To set the feed speed of a milling table's power feed, the operator turns a potentiometer through 300° with finger and thumb, often wet with coolant, and must see where it is set. This part grips the potentiometer's 6 mm plastic spindle, which has 18 splines and a 1 mm slit across its end, comes through a 6.5 mm hole in a flat panel and ends 5.75 mm above the panel's face. The nearest obstacle is a countersunk panel screw, 14.8 mm from the spindle's axis with a head 6.7 mm across, which must stay within reach of a key; 5,000 knobs are needed a year.

Finger torque on a small spindle asks little of the material, so this is a plain ABS injection moulding. At 18 mm across it leaves 2.4 mm to the head of the panel screw, which can be undone with the knob in place. Fourteen flutes, 0.7 mm deep, give wet fingers a hold, and a 5 mm line sunk into the top shows the setting.

The bore is 5.96 mm at its mouth and narrows to 5.83 mm, so it presses on the 6 mm splines, and the spindle's slit lets it close a little. With the rim 0.4 mm above the panel, 5.35 mm of spindle is gripped. The rim doesn't rub there, and it covers the hole against direct splash. Nothing in the knob stops it at that height, as the bore runs 1.65 mm past the spindle's end, so it must be pressed on over a forked 0.4 mm shim, which is then drawn out.

A solid knob would sink as it cooled. This one is hollow between hub and grip, with walls of 1.4 to 2.3 mm and a 2 mm top.

The model, in CadQuery:

```python
"""Speed knob. z = 0 at its rim."""

from math import radians, tan
import cadquery as cq

DRAFT = 1
SPEED_KNOB_H = 9


def turned(*points):
    """The (radius, z) section revolved about z."""
    return cq.Workplane("YZ").polyline(points).close().revolve(360, (0, 0, 0), (0, 1, 0))


def drafted(d, start, end, angle=DRAFT):
    """A round boss or core, d across at z = start, that narrows toward z = end."""
    return turned((0, start), (d / 2, start), (d / 2 - abs(end - start) * tan(radians(angle)), end), (0, end))


# finger scallops, wider toward the top
scallop = drafted(2 * 1.3, 0, SPEED_KNOB_H, -1.5).val()
scallops = cq.Workplane("XY").polarArray(9.6, 90, 360, 14).eachpoint(lambda loc: scallop.moved(loc))

knob = (
    drafted(2 * 9, 0, SPEED_KNOB_H, 1.5)
    .cut(scallops)
    .cut(drafted(13.5, 0, SPEED_KNOB_H - 2))
    .union(drafted(9, SPEED_KNOB_H - 2, 0))
    .cut(drafted(5.96, 0, SPEED_KNOB_H - 2, 0.55))  # for a 6 mm split shaft with 18 splines
    .cut(
        cq.Workplane("XY", origin=(0, 5, SPEED_KNOB_H - 0.4)).box(1, 5, 0.4, centered=(True, True, False))
    )  # index line
)

result = knob
```
